Fitters reach a cable clamp inside a robot's upper arm through a window, which needs a removable cover.

- The casting has a flat machined pad, 200 × 120 mm with 10 mm corner radii. The window in its middle is 160 × 76 mm.
- Six M5 threads, measured from the pad's centre: 0 and ±90 mm along the long side, ±50 mm across.
- A nitrile gasket, 1 mm thick, lies between and has to stay squeezed to about 0.8 mm all round.
- Coolant, swarf and washing, watertight to 1 m depth, 0 to 45 °C. The cover carries no other load.
- The shop keeps sheet of 3.04 and 6.35 mm.
- 150 a year, at the lowest cost that seals.

Water at 1 m depth presses with only about 10 kPa, or some 120 N over the window. The real load is the gasket, which pushes the cover up between screws that stand 90 and 100 mm apart.

So stiffness decides the sheet. At 6.35 mm it is (6.35 / 3.04)³ = 9 times as stiff as the thinner one. Mild steel is cheap and three times as stiff as aluminium; at this size the cover weighs about 1.2 kg, which is acceptable.

The outline follows the pad, 200 × 120 mm with 10 mm corners, so no ledge collects swarf. Six 5.5 mm holes take the screws. Outline and holes are laser cut in one go, with no bending or milling, and the plate is then deburred and painted against rust.

The part in FreeCAD (millimetres):

```python
"""Link plate. The centre of the casting's pad lies at x = 0, y = -215, z = 690; the long side runs along x, and the cover's outside faces -y."""

import FreeCAD as App
import Part
from FreeCAD import Vector

CLEARANCE = {3: 3.4, 4: 4.5, 5: 5.5, 6: 6.6, 8: 9, 10: 11, 12: 13.5, 16: 17.5, 20: 22}  # ISO 273 medium


def rect(u0, u1, v0, v1, radius=0):
    return [(u0, v0, radius), (u1, v0, radius), (u1, v1, radius), (u0, v1, radius)]


def border(corners, margin, across, up):
    """Evenly spaced places along the four sides of a rectangle."""
    (u0, v0, _), (u1, v1, _) = corners[0], corners[2]
    du, dv = (u1 - u0 - 2 * margin) / (across - 1), (v1 - v0 - 2 * margin) / (up - 1)
    return [(u0 + margin + i * du, v0 + margin + j * dv) for i in range(across) for j in range(up) if i in (0, across - 1) or j in (0, up - 1)]


THICK_SHEET = 6.35
RUBBER_SHEET, SQUEEZED = 1, 0.8  # the gasket, not drawn here, sits at this share of its thickness
GASKET = RUBBER_SHEET * SQUEEZED
LINK_PLATE_CORNERS = rect(-100, 100, 630, 750, 10)

m = 5
face = -215
under = face - GASKET
head = under - THICK_SHEET


def lid(corners, places):
    (u0, v0, radius), (u1, v1, _) = corners[0], corners[2]
    plate = Part.makeBox(u1 - u0, under - head, v1 - v0, Vector(u0, head, v0))
    plate = plate.makeFillet(radius, [e for e in plate.Edges if e.BoundBox.YLength > THICK_SHEET / 2])
    holes = [Part.makeCylinder(CLEARANCE[m] / 2, THICK_SHEET + 2, Vector(x, head - 1, z), Vector(0, 1, 0)) for x, z in places]
    return plate.cut(holes)


result = lid(LINK_PLATE_CORNERS, border(LINK_PLATE_CORNERS, 10, 3, 2))
Part.show(result)
```
